A hollow column that carries a hood and a screen, about 55 kg in all, needs a floor that closes it at the bottom and passes its weight to two legs. From the floor's centre, the column's shell leaves 1,016 × 101 mm inside, the legs are 50 mm tubes standing underneath at 440 mm to each side, and M6 screws come up from below at 100 mm to each side, for a plate that ties in the neighbouring cabinets, and at 260 mm to the right for an earth wire. An 8 mm cable rises through the centre, the inside cannot be reached once the column is closed, the kitchen is wet, and 30 are needed a year.

Each leg carries about 270 N. Its tube stands only 25 mm from the column's front and back walls, so the load hardly has to bend the floor, and 2 mm sheet is enough. I use 304 against the wet, laser cut flat, with no folds: the shell's walls stiffen all four edges once they are welded on.

Nobody can hold a nut inside the closed column. The three M6 points are therefore 8.7 mm holes for clinch nuts, pressed in from above before welding, so that the screws pull them into the sheet.

The cable hole is 20 mm, to take a grommet that keeps the cable off the cut edge. Over each leg is a 30 mm hole, smaller than the tube, so the leg's full rim still bears on the sheet.

The model, in CadQuery:

```python
"""Column floor."""

import cadquery as cq

SIDES = (-1, 1)
CLINCH = {4: (5.4, 7.9, 2), 5: (6.4, 8.7, 2), 6: (8.7, 11, 4)}  # hole, body, height
PLATE = 2
REAR_X = 355
REAR_TIE_X = -255  # x outward
HOSE_GROMMET = (20, 14)
COLUMN_EARTH_X = 260
COLUMN_DEPTH = 105
FLARE_W = 1020
COLUMN_LEG_X = 440
TIE_PLATE_X = REAR_X + REAR_TIE_X

CENTRE = [(0, 0)]

column_nuts = [(side * TIE_PLATE_X, 0) for side in SIDES] + [(COLUMN_EARTH_X, 0)]

result = (
    cq.Workplane("XY")
    .box(FLARE_W - 2 * PLATE, COLUMN_DEPTH - 2 * PLATE, PLATE, centered=(True, True, False))
    .faces(">Z")
    .workplane(origin=(0, 0, PLATE))
    .pushPoints(column_nuts)
    .hole(CLINCH[6][0])
    .pushPoints([(side * COLUMN_LEG_X, 0) for side in SIDES])
    .hole(30)
    .pushPoints(CENTRE)
    .hole(HOSE_GROMMET[0])
)
```
